- Carries one finger of a three-jaw gripper and slides 8.1 mm outward from shut. Datum: the gripper's axis, level with the guide's middle.
- Guide: a T-slot 23 × 5, with a neck slot 12 wide, in hard-anodised aluminium out to radius 41.
- Finger: seats 17 ahead, on two M5 screws at radii 20 and 30, with Ø8 × 4 centring sleeves half sunk.
- Wedge head: 7.6 wide, edges chamfered 0.5, on a 3 mm web, slanted 40° to the axis, inward to the front. Its faces lie 15.5 and 19, and the shoulder at the web's foot 12.5, square to the slope, from an axis point 14.5 behind.
- Cover: underside 8.5 ahead, open from radius 13.4 outward.
- Cam: hangs below the guide from radius 27.5 outward, on an M2 screw at radius 30.
- Neighbouring jaws at ±120° close at the same time.
- 600 N outward, 25 ahead of the finger seat. Greased; 1,500 a year.

The load sits 42 mm ahead of the guide, so it tilts the jaw with 600 × 42 = 25 N·m. Long wings answer that: they run from radius 4.5 to 36 and are 22.4 × 4.9 mm in section. Their inner ends are mitred to clear the other two jaws, and both ends are bevelled at 15° so that they ride up on the grease and don't scrape the aluminium.

The steel is 16MnCr5, milled from flat bar, case-hardened below the finger pad and ground on the guides and in the groove.

The slanted groove holds the wedge's head behind two lips 4.4 mm apart. It has 0.1 mm of play across the faces, and R0.5 at the lips' roots eases the stress there.

A step 8 mm ahead of the datum slides under the cover and keeps most of its opening backed as the jaw moves out. The outer finger hole runs right through, so the cam's M2 screw is reached down it.

CAD program (FreeCAD, mm):

```python
"""Jaw. Origin: on the gripper's axis, level with the middle of the wings."""

import FreeCAD as App
import Part
from FreeCAD import Vector
from math import radians, tan

EDGE = 0.3  # broken edges and the mouths of holes
SLOT_W = 12
GUIDE_H = 5
GUIDE_Z = 54
GUIDE_PLAY = 0.1  # the hard coat takes 0.04 of it
WEDGE_ANGLE = 40
WEDGE_Z = 39.5
WEDGE_D = 45
HEAD_W, WEB_W = 7.6, 3
HEAD_OUT, HEAD_IN, SHOULDER = 19, 15.5, 12.5
HEAD_PLAY, SIDE_PLAY, SHOULDER_GAP = 0.1, 0.4, 0.4
HOOK_R = 0.5  # radius at the roots of the wedge's ledges and the jaw's lips; the heads' edges are chamfered as much, to clear it
LIP_GAP = WEB_W + 2 * HOOK_R + SIDE_PLAY
JAW_X, JAW_Z, JAW_CHAMFER = 36, 71, 0.8
JAW_W, WING_H = SLOT_W - GUIDE_PLAY, GUIDE_H - GUIDE_PLAY
WING_W, JAW_TIP_X, PAD_X, STEP_Z = 22.4, 4.5, 14, 62
WING_LEAD, WING_LEAD_ANGLE = 0.3, 15  # both ends of each wing run in on a bevel, which rides up on the grease
STEP_LEAD = 2  # opens the top of the T-groove
KEEL_X, KEEL_Z = 27.5, WEDGE_Z
FINGER_M, FINGER_XS, FINGER_THREAD, FINGER_DRILL = 5, (20, 30), 9, 12.5
SLEEVE_D = 8
SLEEVE_SEAT = 2
SLEEVE_TIGHT = 0.02
CAM_SCREW_M = 2
CAM_SCREW_X = FINGER_XS[-1]
CORE = {2: 1.6, 2.5: 2.05, 3: 2.5, 4: 3.3, 5: 4.2, 6: 5}
CLEAR = {2: 2.4, 3: 3.4, 4: 4.5, 5: 5.5, 6: 6.4}


def ramp(distance, z=0):
    """A slanted face of the wedge whose rear face lies at z; x runs down the slope."""
    slope = App.Placement(Vector(0, 0, z), App.Rotation(Vector(0, 1, 0), 90 - WEDGE_ANGLE))
    return (slope * App.Placement(Vector(0, 0, distance), App.Rotation())).toMatrix()


def prism(points, direction):
    return Part.Face(Part.makePolygon(points + points[:1])).extrude(direction)


def hole(shape, x, d, depth, lead=EDGE):
    """Cuts a hole with a chamfered mouth into the top of the jaw at x."""
    shape = shape.cut(Part.makeCylinder(d / 2, depth, Vector(x, 0, JAW_TOP - depth)))
    if lead:
        shape = shape.cut(Part.makeCone(d / 2, d / 2 + lead, lead, Vector(x, 0, JAW_TOP - lead)))
    return shape


def tapped(shape, x, m, thread, depth, lead=EDGE / 2):
    shape = hole(shape, x, m, thread, lead)
    return hole(shape, x, CORE[m], depth, 0)


JAW_TOP, JAW_STEP, JAW_KEEL, JAW_RAMP = JAW_Z - GUIDE_Z, STEP_Z - GUIDE_Z, KEEL_Z - GUIDE_Z, WEDGE_Z - GUIDE_Z
WING_TIP_X = JAW_TIP_X + (WING_W - JAW_W) / 2 * tan(radians(30))
WING_OUTLINE = [(JAW_X, WING_W / 2), (JAW_X, -WING_W / 2), (WING_TIP_X, -WING_W / 2), (JAW_TIP_X, -JAW_W / 2), (JAW_TIP_X, JAW_W / 2), (WING_TIP_X, WING_W / 2)]
WING_RUN = WING_LEAD / tan(radians(WING_LEAD_ANGLE))
WING_LIP, WING_NOSE = WING_H / 2 - WING_LEAD, WING_H / 2 - WING_LEAD - (WING_TIP_X - JAW_TIP_X) * tan(radians(WING_LEAD_ANGLE))
WING_SIDE = [(JAW_X, WING_LIP), (JAW_X - WING_RUN, WING_H / 2), (WING_TIP_X + WING_RUN, WING_H / 2), (JAW_TIP_X, WING_NOSE)]
MOUTH, LEDGE, GROOVE_FLOOR = SHOULDER + SHOULDER_GAP, HEAD_IN - HEAD_PLAY / 2, HEAD_OUT + HEAD_PLAY / 2


def head_way():
    """The room behind a jaw's lips, along x, with the radii at their roots."""
    width = HEAD_W + SIDE_PLAY
    room = Part.makeBox(2 * WEDGE_D, width, GROOVE_FLOOR - LEDGE, Vector(-WEDGE_D, -width / 2, 0))
    roots = [e for e in room.Edges if e.Length > WEDGE_D and e.CenterOfMass.z < 0.01]
    return room.makeFillet(HOOK_R, roots)


head_room = head_way()

# Wings, mitred to clear the other jaws, and bevelled at both ends
wings = prism([Vector(x, y, -WING_H / 2) for x, y in WING_OUTLINE], Vector(0, 0, WING_H))
side = WING_SIDE + [(x, -z) for x, z in reversed(WING_SIDE)]
wings = wings.common(prism([Vector(x, -WING_W, z) for x, z in side], Vector(0, 2 * WING_W, 0)))

# Finger pad, the step that runs under the cover, and the keel
body = [(JAW_TIP_X, JAW_KEEL), (KEEL_X, JAW_KEEL), (KEEL_X, -WING_H / 2), (JAW_X, -WING_H / 2), (JAW_X, JAW_TOP), (PAD_X, JAW_TOP),
        (PAD_X, JAW_STEP), (JAW_TIP_X + STEP_LEAD, JAW_STEP), (JAW_TIP_X, JAW_STEP - STEP_LEAD)]
jaw = wings.fuse(prism([Vector(x, -JAW_W / 2, z) for x, z in body], Vector(0, JAW_W, 0))).removeSplitter()
jaw = jaw.makeChamfer(JAW_CHAMFER, [e for e in jaw.Edges if e.CenterOfMass.z > JAW_TOP - 0.01])
for y in (-JAW_W / 2, JAW_W / 2):
    corner = [Vector(JAW_X + JAW_CHAMFER, y, WING_H / 2), Vector(JAW_X, y + JAW_CHAMFER, WING_H / 2),
              Vector(JAW_X - JAW_CHAMFER, y, WING_H / 2), Vector(JAW_X, y - JAW_CHAMFER, WING_H / 2)]
    jaw = jaw.cut(prism(corner, Vector(0, 0, JAW_TOP)))

# Slanted face with the T-groove for the wedge
below = Part.makeBox(2 * WEDGE_D, WEDGE_D, WEDGE_D, Vector(-WEDGE_D, -WEDGE_D / 2, -WEDGE_D))
gap = Part.makeBox(2 * WEDGE_D, LIP_GAP, GROOVE_FLOOR - MOUTH, Vector(-WEDGE_D, -LIP_GAP / 2, 0))
jaw = jaw.cut(below.transformed(ramp(MOUTH, JAW_RAMP)))
jaw = jaw.cut(gap.transformed(ramp(MOUTH, JAW_RAMP)))
jaw = jaw.cut(head_room.transformed(ramp(LEDGE, JAW_RAMP)))

for x in FINGER_XS:
    jaw = hole(jaw, x, SLEEVE_D - SLEEVE_TIGHT, SLEEVE_SEAT)
    jaw = tapped(jaw, x, FINGER_M, FINGER_THREAD, FINGER_DRILL, 0)
jaw = hole(jaw, CAM_SCREW_X, CLEAR[CAM_SCREW_M], JAW_TOP + WING_H / 2, 0)

result = jaw.removeSplitter()
Part.show(result)
```
